A work bench on a vehicle rests on two long beams, and this is the one without any control passing through it. Lengths are from its middle.

- Supports below at ±600 mm, each with two M8 screws at ±35 mm.
- Deck plate above, on M8 screws at −560, −215, 100, 380 and 660 mm.
- Three cross beams butt against the inner face at 0 and ±710 mm. Each end has M8 threads 40 mm above and below mid-height.
- A thin skirt on the outer face, on M6 screws at ±133, ±399 and ±665 mm, 100 mm below the deck.

The frame is 1,460 mm long overall, with closed ends. Roof and deck are 220 mm apart. Take 1.5 kN at mid-span, with under 0.5 mm of sag, because parts are aligned on the deck. Quantity: 60 a year.

Stiffness sets the height. Over the 1,200 mm span, 1.5 kN would bend even a solid 40 × 40 mm aluminium bar by 3.7 mm. A hollow 40 × 120 mm profile has about 2.7 million mm⁴ and sags 1,500 × 1,200³/(48 × 69,000 × 2.7 million) = 0.3 mm.

The profile has a slot along its top and bottom and three along each side, 40 mm apart. Deck, supports and skirt all hold on nuts that slide in these slots, so none of their screws needs a drilled hole, and each can be moved to meet its neighbour.

Only the cross beams need machining. Their M8 screws sit with the head inside the outer slots of the inner face. Six 7 mm holes through the rail let the key reach them from outside. The rail is sawn to 1,452 mm, so that a 4 mm cap closes each end within 1,460 mm.

The model, in FreeCAD:

```python
"""Far rail."""

import math
import FreeCAD as App
import Part
from FreeCAD import Vector

FRAME_X = 730
RAIL_W = 40
RAIL_H = 120
SLOT_PITCH = 40
CAP_T = 4
SLOT = [(-4.1, 0), (-4.1, 4.5), (-10, 4.5), (-10, 7), (-4.5, 12.25), (4.5, 12.25), (10, 7), (10, 4.5), (4.1, 4.5), (4.1, 0)]
CORE_D = 6.8
CROSS_XS = [RAIL_W / 2 - FRAME_X, 0, FRAME_X - RAIL_W / 2]
X, Y = Vector(1, 0, 0), Vector(0, 1, 0)


def outline(corners):
    """A face in the YZ plane through corners (y, z) or, for rounded square corners, (y, z, radius)."""
    points = [Vector(0, c[0], c[1]) for c in corners]
    bends = []
    for i, corner in enumerate(corners):
        p = points[i]
        if len(corner) == 2:
            bends.append([p])
            continue
        radius = corner[2]
        back = (points[i - 1] - p).normalize()
        ahead = (points[(i + 1) % len(points)] - p).normalize()
        middle = p + (back + ahead) * (radius * (1 - math.sqrt(0.5)))
        bends.append([p + back * radius, middle, p + ahead * radius])
    edges = []
    for a, b in zip(bends, bends[1:] + bends[:1]):
        if len(a) == 3:
            edges.append(Part.Arc(*a).toShape())
        edges.append(Part.LineSegment(a[-1], b[0]).toShape())
    return Part.Face(Part.Wire(edges))


def along_x(section, length):
    """Extrudes a section in y and z evenly to both sides."""
    return section.translated(X * (-length / 2)).extrude(X * length)


def holes(depth_y, spots, diameter, depth):
    """Cylinders for holes that go along y from a plane parallel to a face of the body."""
    return [Part.makeCylinder(diameter / 2, depth, Vector(x, depth_y, z), Y) for x, z in spots]


def circles(spots, diameter):
    """Round holes of the section."""
    return [Part.Face(Part.Wire(Part.makeCircle(diameter / 2, Vector(0, y, z), X))) for y, z in spots]


def windows(spots, length, width, radius):
    """Windows of the section."""
    u, v = length / 2, width / 2
    return [
        outline([(y - u, z - v, radius), (y + u, z - v, radius), (y + u, z + v, radius), (y - u, z + v, radius)])
        for y, z in spots
    ]


def rail_section():
    """The outline and the hollows of the 40 x 120 profile."""
    w, h, levels = RAIL_W / 2, RAIL_H / 2, (-SLOT_PITCH, 0, SLOT_PITCH)
    half = [(u, -h + v) for u, v in SLOT] + [(w, -h, 3)] + [(w - v, z + u) for z in levels for u, v in SLOT] + [(w, h, 3)]
    cell = [(17.5, -7.5), (17.5, 7.5), (12, 7.5), (6.5, 13), (-6.5, 13), (-12, 7.5), (-17.5, 7.5), (-17.5, -7.5), (-12, -7.5), (-6.5, -13), (6.5, -13), (12, -7.5)]
    section = outline(half + [(-c[0], -c[1], *c[2:]) for c in half])
    hollows = [outline([(u, z + v) for u, v in cell]) for z in (-SLOT_PITCH / 2, SLOT_PITCH / 2)]
    hollows += windows([(y, z) for y in (-15, 15) for z in (-h + 5, h - 5)], 5, 5, 1)
    hollows += circles([(0, z) for z in levels], CORE_D)
    return section.cut(hollows).Faces[0]


CONNECTORS = [(x, z) for x in CROSS_XS for z in (-SLOT_PITCH, SLOT_PITCH)]
KEY_HOLE = 7


def long_rail():
    rail = along_x(rail_section(), 2 * (FRAME_X - CAP_T))
    return rail.cut(holes(-RAIL_W / 2, CONNECTORS, KEY_HOLE, RAIL_W))


result = long_rail()
Part.show(result)
```
